Two identical cast covers close the front and rear of a camera head that pans in the rain. Each needs a seal against the head's milled frame. With two a robot, 240 are used a year.

From the centre of the joint face:
- Frame: 124 × 128 mm outside, corner radius 6 mm. Its top wall is only 5 mm wide; the others are wider.
- Cover rim: milled flat, 4 mm wide. It narrows to 3.5 mm on both sides, within 50 mm of mid-height, and along the bottom, within 48 mm of the middle. The corners are solid round the screws.
- Four M3 screws at (±54, ±56) mm.
- Gap when tightened: 1 mm.
- Drives and a circuit board stand just inside the rim; the seal must not reach them.
- IP55, -25 to 50 °C.

Both faces are milled and stiff, so a thin solid rubber seals better here than foam. I take 1.2 mm EPDM sheet, which closes to 1 mm, a squeeze of 17%. EPDM stays elastic in frost and stands weather. The piece is laser cut, since 240 a year don't need a die.

The outline is the frame's, 124 × 128 mm with 6 mm corners. The inner edge follows the cover's rim: 4 mm of rubber at the top, and 3.5 mm along the sides and bottom where the rim is narrower. So nothing hangs inward toward the drives.

A strip this narrow is hard to place, so each corner widens to a pad round its 3.4 mm screw hole. The four pads hold the gasket on the screws while the cover is offered up, and they seal round the holes.

CAD program (CadQuery, mm):

```python
"""Head gasket."""

import cadquery as cq

HEAD_W, HEAD_Z, HEAD_TOP, HEAD_R = 124, 598, 726, 6
SEAM_GASKET_T = 1.2
COVER_T = 4
COVER_BOSS_D = 11
COVER_RELIEF, COVER_RELIEF_R = (58.5, 60.5, 16), 4.5  # milled into the mouth, 1.5 clear of all that it covers: to the sides, down, and deep
HEAD_H = HEAD_TOP - HEAD_Z
HEAD_SCREWS = (HEAD_W - 16, HEAD_H - 16)
CLEAR = {2: 2.4, 3: 3.4, 4: 4.5, 5: 5.5, 6: 6.6, 8: 9}


def rounded(width, height, radius):
    """A centred plate, as thick as the gasket, with rounded corners."""
    return cq.Workplane("XY").rect(width, height).extrude(SEAM_GASKET_T).edges("|Z").fillet(radius)


def cover_reliefs():
    """Across the mouth between the corner bosses, and down to its bottom wall."""
    x, y = (span / 2 - COVER_BOSS_D / 2 - 0.5 for span in HEAD_SCREWS)
    across = rounded(2 * COVER_RELIEF[0], 2 * y, COVER_RELIEF_R)
    down = rounded(2 * x, COVER_RELIEF[1], COVER_RELIEF_R).translate((0, -COVER_RELIEF[1] / 2, 0))
    return across.union(down)


bosses = (
    cq.Workplane("XY")
    .rarray(HEAD_SCREWS[0] + 4, HEAD_SCREWS[1] + 4, 2, 2)
    .rect(COVER_BOSS_D + 4, COVER_BOSS_D + 4)
    .extrude(SEAM_GASKET_T)
    .edges("|Z")
    .fillet(4)
)
mouth = rounded(HEAD_W - 2 * COVER_T, HEAD_H - 2 * COVER_T, 3).cut(bosses).union(cover_reliefs())

gasket = (
    rounded(HEAD_W, HEAD_H, HEAD_R)
    .cut(mouth)
    .faces(">Z")
    .workplane(origin=(0, 0, 0))
    .rarray(*HEAD_SCREWS, 2, 2)
    .hole(CLEAR[3])
)

result = gasket
```
